Two of these screws guide a nozzle's powder tip along cam grooves and house its click detents. Radii are from the nozzle's axis. The tip is 70 mm across with a 54 mm bore. Each screw goes into an M10 × 0.75 hole under a 13 mm counterbore whose floor is at 32.5 mm. The groove in the sleeve inside is 8 mm wide with straight flanks down to 26 mm and a round bottom at 22 mm, with dimples 0.35 mm deeper. A 4.76 mm ball must be pressed into those dimples by a spring 4.6 mm across and 7 mm long as fitted. A gloved hand turns the tip, so the outside should be smooth. Loads are light: the hand's turning force and a small axial push from the powder's gas. The place is wet and dusty with powder. We need 1,000 a year.

Guide and detent share one hole, so the screw is hollow. A 4.9 mm pocket, about 9.2 mm deep, is bored from the nose and holds spring and ball. Its floor sets the spring to 7 mm with the ball in a dimple, and still leaves 1 mm of metal below the driver slot.

The nose is 7.85 mm across, a running fit in the groove. Its round end is cut off at 23.6 mm radius, which keeps it clear of the groove's bottom while still guiding the ball past its middle.

The head is 12.5 mm across and 2.5 mm high, so the middle of its top is level with the tip's surface. The surface curves away, so the flat top's chamfered edge stands about 0.4 mm proud at two sides. An undercut below it lets the head seat fully. The slot is 2 mm wide and 1.2 mm deep. Stainless 303, turned from bar, suits the wet and needs no coating on the thread.

CAD program (OpenSCAD, mm):

```openscad
// Tip screw.

$fn = 96;

PLAY = 0.15;
BALL_D = 4.76;
SLOT_W = 2; // driver slots
SLOT_DEPTH = 1.2;
SLEEVE_D = 54;

cam_w = 8;
cam_r = 26;

// sunk in the tip
thread_d = 10;
pitch = 0.75;
seat = 32.5;
bore = SLEEVE_D / 2;
head_d = 12.5;
head = 2.5;
edge = 0.7;
nose = 2.4;

DIMPLE_DEPTH = 0.35;
SPRING_D = 4.6;
SPRING_WIRE = 0.7;
SPRING_L = 7;
POCKET_D = 4.9;
SPRING_RISE = sqrt(pow(BALL_D, 2) - pow(SPRING_D - 2 * SPRING_WIRE, 2)) / 2; // from the ball's centre to the spring's end

// Radius to the centre of a ball that lies in a dimple.
dimple_r = cam_r - cam_w / 2 - DIMPLE_DEPTH + BALL_D / 2;

pin_r = (cam_w - PLAY) / 2;
thread_r = thread_d / 2;
head_r = head_d / 2;
thread_z = bore + 0.4 - seat;

undercut_d = thread_d - 1.5 * pitch;
undercut_z = -1.6 * pitch;
pocket_floor = dimple_r + SPRING_RISE + SPRING_L - seat;

centre = cam_r - seat;
nose_z = centre - nose;

eps = 0.01;

// From the centre of the nose to the top of the head, whose underside is z = 0.
cam_screw_outside = [
    [pin_r, centre],
    [pin_r, thread_z],
    [thread_r - 0.5, thread_z],
    [thread_r, thread_z + 0.5],
    [thread_r, undercut_z],
    [undercut_d / 2, undercut_z],
    [undercut_d / 2, 0],
    [head_r, 0],
    [head_r, head - edge],
    [head_r - edge, head],
];

module screw() {
    steps = 16;
    nose_angle = asin(nose / pin_r);
    nose_arc = [
        for (i = [0 : steps - 1])
            let (a = -nose_angle * (1 - i / steps))
                [pin_r * cos(a), centre + pin_r * sin(a)]
    ];

    rotate_extrude()
        polygon(concat([[0, nose_z]], nose_arc, cam_screw_outside, [[0, head]]));
}

module pocket() {
    translate([0, 0, nose_z - eps])
        cylinder(d = POCKET_D, h = pocket_floor - nose_z + eps);
}

module slot() {
    translate([0, 0, head])
        cube([head_d + 1, SLOT_W, 2 * SLOT_DEPTH], center = true);
}

difference() {
    screw();
    pocket();
    slot();
}
```
